A 4 g sliding weight straddles a track on a balance's beam, and something must keep it there when the beam is turned over. It has to come off again for service.

Datum: the middle of the weight's flat underside, x along the track, y to the rear. The weight is 12 mm long and 7 mm wide. Its channel is open below from y = -2.1 to 2.1, and the track's underside is 1.6 mm above the datum plane. A boss 4.2 mm across, tapped M2, stands at x = 3.2, y = 4.3, flush with the underside.

To leave a notch, the weight tilts about a heel at x = -5 until its tooth, at x = 2, has risen 0.55 mm. The part must not touch the track then. Behind, the next weight passes at y = 9.5. Magnets are near the beam's end. Yearly need: 20,000.

A flat plate under the weight is enough, since the only load is the weight's own 4 g. It is stainless 304, 0.5 mm thick, hardly magnetic, and pierced and blanked in one stroke. It adds about 0.12 g.

A pad covers the boss, with a 2.4 mm hole for an M2 screw. From it a tongue 3 mm wide crosses the open channel and ends at y = -3, under the front cheek, so it is backed on both sides.

Lying flat on the underside, it keeps the full 1.6 mm below the track. The tongue's far edge is at x = 5.5, 10.5 mm from the heel, and rises 0.55 x 10.5 / 7 = 0.8 mm as the tooth leaves its notch. About half of the gap is left.

The part in FreeCAD (millimetres):

```python
"""Poise catch. x and y run from the weight's datum; z = 0 is the plate's lower face, and its top, z = 0.5, lies on the weight's underside."""

import FreeCAD as App
import Part
from FreeCAD import Vector

M2_CLEAR = 2.4
KEEPER_X = {10: 5.5, 100: 1, 200: 0}
CATCH = [(2.5, -3, 0.5), (KEEPER_X[10], -3, 0.5), (KEEPER_X[10], 6.6, 1.5), (0.9, 6.6, 1.5), (0.9, 3.2, 1), (2.5, 1.8, 1)]
CATCH_T = 0.5
CATCH_SCREW = (3.2, 4.3)

points = [Vector(x, y, 0) for x, y, radius in CATCH]
outline = Part.makePolygon(points + points[:1])
sheet = Part.Face(outline).extrude(Vector(0, 0, CATCH_T))
for x, y, radius in CATCH:
    middle = Vector(x, y, CATCH_T / 2)
    corner = min(sheet.Edges, key=lambda edge: edge.CenterOfMass.distanceToPoint(middle))
    sheet = sheet.makeFillet(radius, [corner])

hole = Part.makeCylinder(M2_CLEAR / 2, CATCH_T + 2, Vector(*CATCH_SCREW, -1))
result = sheet.cut(hole)
Part.show(result)
```
